At the top of a stacker's fixed mast, a roller on each side guides the rising mast. Please design the pin it turns on. Two per truck, 720 a year.

Measure inward from the outer face of the mast's cheek. Cheek and rail together give a 25 mm reamed hole from 0 to 32 mm. A loose spacer fills 32 to 38, and the roller, bore 25, sits from 38 to 62. A plastic guide pad plugs the last 4 mm of the roller's bore, from 58. The moving rail passes at 68, so the pin can go in and come out only from outside. An M6 set screw in the cheek grips it from the side.

The roller presses sideways with 10 kN at full lift, and 15 kN when the truck brakes. Dry indoor air.

The pin works as a short cantilever. The roller's middle is at 50 mm and the support ends at 32, so 15 kN acts on an 18 mm lever: 270 N m. A 25 mm pin sees 176 MPa, which C45 takes without hardening.

It is turned from bar and zinc plated. The shank is 24.98 mm for a close sliding fit in the reamed hole. It ends at 57 mm, 1 mm short of the guide pad, so the pad can seat fully in the roller. A 1 mm chamfer leads it through spacer and roller.

A head of 30 mm, 4 thick, stops it at the cheek, so its depth needs no measuring. Since it can't be knocked out from inside, the head has an M10 thread, 12 mm deep, for a puller.

CAD program (OpenSCAD, mm):

```openscad
// Top roller pin.

$fn = 96;

PITCH = [[3, 0.5], [4, 0.7], [5, 0.8], [6, 1], [8, 1.25], [10, 1.5], [12, 1.75], [16, 2], [20, 2.5]];  // ISO metric coarse
RAIL_T = 12;
TIE_T = 20;
ROLLER_W = 24;
TOP_PIN = 25;
TOP_SPACER = 6;
THRUST_SPIGOT = 4;
TOP_PIN_THREAD = [10, 12];  // in the pin's head, for a puller
eps = 0.01;

// A blind thread, with the core drilled three pitches further.
module tapped(size, depth) {
    pitch = lookup(size, PITCH);
    core_depth = depth + 3 * pitch;
    translate([0, 0, -depth])
        cylinder(d = size, h = depth + eps);
    translate([0, 0, -core_depth])
        cylinder(d = size - pitch, h = core_depth + eps);
}

r = TOP_PIN / 2 - 0.01;
length = TIE_T + RAIL_T + TOP_SPACER + ROLLER_W - THRUST_SPIGOT - 1;

difference() {
    rotate_extrude()
        polygon([
            [0, -4], [14, -4], [15, -3], [15, 0], [r, 0],
            [r, length - 1], [r - 1, length], [0, length]
        ]);
    translate([0, 0, -4])
        rotate([180, 0, 0])
            tapped(TOP_PIN_THREAD[0], TOP_PIN_THREAD[1]);
}
```
